Four uprights carry three equipment decks above the steel chassis of a store robot. Heights are from the chassis' upper face.

- The top deck's underside is at 479.6 mm and rests on the uprights' ends.
- Two lower decks slide down over the uprights through openings 33 mm square. They rest on angles bolted to the uprights with M6 bolts at 73.5 and 257.7 mm. The angles may sit on either of two opposite faces.
- The chassis is 6.35 mm thick and can be drilled or carry pins. No upright may turn on it.
- The top deck also stays a tall mast, and can be pushed sideways with 187 N, shared by the four.
- 600 a year; dry indoor use.

Stock slotted profile, 30 x 30 mm, passes the 33 mm openings with 1.5 mm on each side and already has a core hole for end threads. Sawing it to 479.6 mm sets the top deck's height.

Each end is tapped M8, 20 mm deep. The sideways push gives 47 N per post, or 22 N m at its foot. Keeping a 30 mm end from tipping over its edge takes about 1.5 kN, which is little for an M8 screw.

One screw alone would let the post turn. Two 8 mm dowels in the chassis, 27.8 mm apart, therefore stand in opposite slots, whose mouths are 8.2 mm wide. The post needs no machining for them.

The two 6.2 mm cross holes go right through, so an angle can be bolted to either face. They are drilled in one jig, because they set the heights of both lower decks; sliding nuts in the slots would leave those heights to the fitter.

The part in FreeCAD (millimetres):

```python
"""Post."""

import math
import FreeCAD as App
import Part
from FreeCAD import Vector

STEEL = 6.35
ALU = 3.04
WALL = 3
BOND = 0.15
BAND_Z = 254
SEAM_Z = 645
CHASSIS_Z = 152
FLOOR_Z = CHASSIS_Z + STEEL
POST = 30
POST_CORE = 6.8
POST_THREAD = 20
BAND_DECK_Z, GEAR_DECK_Z, TOP_DECK_Z = BAND_Z - BOND - ALU, 435, SEAM_Z - 1 - WALL - ALU
POST_L = TOP_DECK_Z - FLOOR_Z
ANGLE_HOLE = 19
POST_CROSS = 6.2


def sin(a):
    return math.sin(math.radians(a))


def cos(a):
    return math.cos(math.radians(a))


def rod(d, z0, z1):
    return Part.makeCylinder(d / 2, z1 - z0, Vector(0, 0, z0))


def outline(points):
    """A face from corners (x, y, radius)."""
    arcs = []
    for a, b, c in zip(points[-1:] + points[:-1], points, points[1:] + points[:1]):
        r, a, b, c = b[2], Vector(*a[:2], 0), Vector(*b[:2], 0), Vector(*c[:2], 0)
        u, v = (a - b).normalize(), (c - b).normalize()
        half = u.getAngle(v) / 2
        reach = r / math.tan(half)
        middle = b + (u + v).normalize() * (r / math.sin(half) - r)
        arcs.append((b + u * reach, middle, b + v * reach))
    edges = []
    for here, there in zip(arcs, arcs[1:] + arcs[:1]):
        edges.append(Part.Arc(*here).toShape())
        edges.append(Part.LineSegment(here[2], there[0]).toShape())
    return Part.Face(Part.Wire(edges))


def post_section():
    slot = [(15, -4.1, 0.4), (12.8, -4.1, 0.4), (12.8, -8.2, 0.5), (10.7, -8.2, 0.5), (6, -3.5, 1), (6, 3.5, 1), (10.7, 8.2, 0.5), (12.8, 8.2, 0.5), (12.8, 4.1, 0.4), (15, 4.1, 0.4), (15, 15, 2)]  # slot 8 of the 30 series
    return outline([(x * cos(a) - y * sin(a), x * sin(a) + y * cos(a), r) for a in range(0, 360, 90) for x, y, r in slot])


POST_HOLES = [z - ANGLE_HOLE - FLOOR_Z for z in (BAND_DECK_Z, GEAR_DECK_Z)]  # these holes set the decks' heights

post = post_section().extrude(Vector(0, 0, POST_L))
post = post.cut([rod(POST_CORE, 0, POST_L), rod(8, 0, POST_THREAD), rod(8, POST_L - POST_THREAD, POST_L)])
post = post.cut([Part.makeCylinder(POST_CROSS / 2, POST, Vector(-POST / 2, 0, z), Vector(1, 0, 0)) for z in POST_HOLES])

result = post
Part.show(result)
```
